Beside each finger of a glass-handling fork runs a bare optical fibre, 2 mm thick, which this part protects from knocks and wiping cloths. The finger is 8 mm thick; the fibre lies 9.5 to 16 mm out from its inner edge, at half its height. Measured forward from the wrist axis, the fibre leaves the hand at 182 mm and reaches its sensor at 452 mm. The glass begins at 399 mm, only 5 mm above the finger's top, and must never be touched. The finger is full thickness for threads 10.5 mm in from that edge at 199 and 350 mm, and thinner between. No load but a careless hand; edges must be safe to wipe in a cleanroom. Two per robot make 40 a year.

A roof over the fibre and a wall on its open side are enough, since the finger itself covers the other side. That is one strip of 1 mm stainless 304, laser cut, bent once and dressed on its edges. It needs no coating that could flake. The strip's four corners are rounded to a radius of 2 mm: square ones, even when dressed, would snag a cloth or a glove.

The roof is 39 mm wide: 17.5 mm lie on the finger and the rest reaches over the fibre. The wall is 10 mm high overall and ends 1 mm below the finger's underside, so nothing catches the fibre from the side. About 20 mm stay free between finger and wall, and the fibre is laid in without threading.

It is 174 mm long, from just ahead of the hand to 361 mm, short of the glass. Its M4 heads stand 5 mm above the finger, level with the glass, so both must lie behind the sheet's edge. The last 90 mm of fibre stay open. The two screws are 151 mm apart, at the two places where the finger is thick.

The part in CadQuery (millimetres):

```python
"""Fibre guard, drawn upside down: the roof lies at the bottom and the wall stands up.
The origin is the bend's outer corner at mid-length, 274.5 ahead of the wrist axis. GUARD_X, GUARD_Y and GUARD_SCREWS are measured from that axis, with -y forward."""

import cadquery as cq

CLEARANCE = {3: 3.4, 4: 4.5, 5: 5.5, 6: 6.6, 8: 9, 10: 11}
THIN_SHEET = 1
GUARD_X, GUARD_Y, GUARD_L, GUARD_H = (131, 170), -274.5, 174, 10
GUARD_SCREWS = [(163, GUARD_Y + y) for y in (-75.5, 75.5)]


def angle_section(foot, height, t):
    """A sheet bent square, with its outer corner at the origin and an inside radius of one thickness."""
    return (
        cq.Workplane("XZ")
        .moveTo(2 * t, 0)
        .lineTo(foot, 0)
        .lineTo(foot, t)
        .lineTo(2 * t, t)
        .tangentArcPoint((t, 2 * t), relative=False)
        .lineTo(t, height)
        .lineTo(0, height)
        .lineTo(0, 2 * t)
        .tangentArcPoint((2 * t, 0), relative=False)
        .close()
    )


def shifted(points, by):
    return [(x + by[0], y + by[1]) for x, y in points]


width = GUARD_X[1] - GUARD_X[0]
screw_holes = (
    cq.Workplane("XY")
    .pushPoints(shifted(GUARD_SCREWS, (-GUARD_X[0], -GUARD_Y)))
    .circle(CLEARANCE[4] / 2)
    .extrude(THIN_SHEET)
)

result = (
    angle_section(width, GUARD_H, THIN_SHEET)
    .extrude(GUARD_L / 2, both=True)
    .edges("(|Z and >X) or (|X and >Z)")
    .fillet(2)  # the strip's four corners, so that they don't snag a cloth or a glove
    .cut(screw_holes)
)
```
